The hub links bearing, gear and table in a rotary stage, and leaves a 90 mm clear opening through all of them. A gimbal has two such stages; plan for 120 hubs a year.

Heights are in mm from the lower face of the bearing's inner race.

- Inner race: bore 110, height 12, with shoulders up to 117. A ring with twelve M4 on a 101 circle clamps it from below.
- Worm wheel: bore 117, upper face at 25, six M4 on a 138 circle and one 4 mm pin on the same circle. It must be shifted slightly to run true before it is tightened.
- Table: underside at 34.5, centred by a 100 bore 2.3 deep, with a 4 mm pin at radius 61 and four M5 on a 140 circle, 60° and 120° to either side of the pin.
- No screw head may touch the table.
- Peak torque from wheel to table: 60 N m.
- Greased space, indoors.

All the fits share one axis, so the hub is turned from 6061-T6, drilled and anodised.

A 110.01 mm seat gives a light press in the inner race. Its lower end stops 0.15 mm above the race's face, so the clamp ring pulls on the race and not on the hub. Between this seat and the 90 mm bore the wall is 10 mm, enough for the clamp's M4 threads.

Above the race the hub steps out to 116.9 mm. That step is the race's shoulder and also the wheel's spigot, and its 0.1 mm of play is the room for dialling the wheel true.

The flange is 152 across and 9.5 thick. The wheel's screws pass down through it with their heads sunk 4.8 mm, below the table. At the peak each carries 60 / (6 × 0.069) = 145 N, and each M5 table screw 60 / (4 × 0.07) = 214 N. A 2 mm pilot, 99.96 across, centres the table.

The part in build123d (millimetres):

```python
"""Hub. The table's side is up; z = 0 lies 11 below the lower face of the bearing's inner race."""

import math
from collections import namedtuple
from build123d import *

Thread = namedtuple("Thread", "d pitch drill clear head counterbore key")
M4 = Thread(4, 0.7, 3.3, 4.5, 7, 8, 3)
M5 = Thread(5, 0.8, 4.2, 5.5, 8.5, 9.5, 4)
TAP_RUNOUT = 2  # pitches of drilled hole under a blind thread
EDGE = 0.5  # chamfer on plates, and lead-in of bores and spigots
PIN_LEAD = 0.3
PILOT_PLAY = 0.04
WHEEL_PLAY = 0.1  # comes off the wheel's spigot, as room to dial the wheel true
DOWEL_D = 6
DOWEL_IN = 10
PIN_D = 4
PIN_IN = 6
PRESS = 0.03
PIN_ROOM = 1  # under a pin in a blind hole


def both(*sizes):
    return [side * size for size in sizes for side in (-1, 1)]


def polar(r, angle):
    return r * math.cos(math.radians(angle)), r * math.sin(math.radians(angle))


def circle_of(count, r, start=0):
    return [polar(r, start + 360 * k / count) for k in range(count)]


HOUSING_H = 45
APERTURE = 90
RING_BORE = 110
RING_W = 12
RING_Z = 11
INNER_NIP = 0.15
INNER_SHOULDER = 117
CLAMP_TAP = 9.5
INNER_CLAMP_SCREWS = circle_of(12, 50.5, 15)
WORM_Z = 30
WHEEL_W = 8
WHEEL_BOSS = 2
WHEEL_BOLT_R = 69
WHEEL_SCREWS, WHEEL_PIN, WHEEL_SUNK = circle_of(6, WHEEL_BOLT_R, 30), (-WHEEL_BOLT_R, 0), 4.8
TABLE_GAP = 0.5
HUB_FLANGE_D, HUB_FLANGE_Z, HUB_TOP = 152, WORM_Z + WHEEL_W / 2 + WHEEL_BOSS, HOUSING_H + TABLE_GAP
HUB_PILOT_D, HUB_PILOT_H, HUB_PRESS = 100, 2, 0.01
TABLE_PINS = circle_of(4, 61)
HUB_PIN = TABLE_PINS[0]
TABLE_SCREWS = [polar(70, angle) for angle in both(60, 120)]
BELOW = (Align.CENTER, Align.CENTER, Align.MAX)


def on_face(out, level, spots):
    """Places on the face that looks along out ("+Z", "-Y", ...) at that level; spots give the other two coordinates."""
    k, sign = "XYZ".index(out[1]), 1 if out[0] == "+" else -1
    return [Plane(origin=(*spot[:k], level, *spot[k:]), z_dir=[sign * (i == k) for i in range(3)]).location for spot in spots]


def holes(places, d, depth, lead=0):
    with Locations(*places):
        Cylinder(d / 2, depth, align=BELOW, mode=Mode.SUBTRACT)
        if lead:
            Cone(d / 2, d / 2 + lead, lead, align=BELOW, mode=Mode.SUBTRACT)


def tapped_holes(places, size, depth):
    """Blind threads of that depth."""
    holes(places, size.d, depth)
    holes(places, size.drill, depth + TAP_RUNOUT * size.pitch)


def counterbored_holes(places, size, sunk, depth):
    holes(places, size.clear, depth)
    holes(places, size.counterbore, sunk)


def pressed_pin_holes(places, d=DOWEL_D, depth=DOWEL_IN + PIN_ROOM):
    holes(places, d - PRESS, depth, PIN_LEAD)


def outline(corners, plane=Plane.XY):
    """A sketch through corners (x, y, radius)."""
    with BuildSketch() as flat:
        Polygon(*[corner[:2] for corner in corners], align=None)
        for x, y, r in corners:
            if r:
                fillet(flat.vertices().sort_by_distance((x, y, 0))[0], r)
    return plane * flat.sketch


def chamfered(corners):
    """The points (diameter, z) of a turned section whose corners are (diameter, z) or (diameter, z, chamfer)."""
    points = []
    for before, (d, z, *size), after in zip(corners[-1:] + corners[:-1], corners, corners[1:] + corners[:1]):
        for other in (before, after) if size else ():
            length = math.hypot((other[0] - d) / 2, other[1] - z)
            points.append((d + (other[0] - d) * size[0] / length, z + (other[1] - z) * size[0] / length))
        if not size:
            points.append((d, z))
    return points


def turned(corners, mode=Mode.ADD):
    revolve(outline([(d / 2, z, 0) for d, z in chamfered(corners)], Plane.XZ), axis=Axis.Z, mode=mode)


HUB_FOOT = RING_Z + INNER_NIP
HUB_SECTION = [(APERTURE, HUB_FOOT, EDGE), (RING_BORE + HUB_PRESS, HUB_FOOT, EDGE), (RING_BORE + HUB_PRESS, RING_Z + RING_W),
               (INNER_SHOULDER - WHEEL_PLAY, RING_Z + RING_W, EDGE), (INNER_SHOULDER - WHEEL_PLAY, HUB_FLANGE_Z), (HUB_FLANGE_D, HUB_FLANGE_Z, EDGE),
               (HUB_FLANGE_D, HUB_TOP, EDGE), (HUB_PILOT_D - PILOT_PLAY, HUB_TOP), (HUB_PILOT_D - PILOT_PLAY, HUB_TOP + HUB_PILOT_H, EDGE), (APERTURE, HUB_TOP + HUB_PILOT_H, EDGE)]

with BuildPart() as hub:
    turned(HUB_SECTION)
    tapped_holes(on_face("-Z", HUB_FOOT, INNER_CLAMP_SCREWS), M4, CLAMP_TAP)
    counterbored_holes(on_face("+Z", HUB_TOP, WHEEL_SCREWS), M4, WHEEL_SUNK, HUB_TOP - HUB_FLANGE_Z)
    holes(on_face("+Z", HUB_TOP, TABLE_SCREWS), M5.d, HUB_TOP - HUB_FLANGE_Z)
    pressed_pin_holes(on_face("+Z", HUB_TOP, [HUB_PIN]), PIN_D, PIN_IN + PIN_ROOM)
    pressed_pin_holes(on_face("-Z", HUB_FLANGE_Z, [WHEEL_PIN]), PIN_D, PIN_IN + PIN_ROOM / 2)

result = hub.part
```
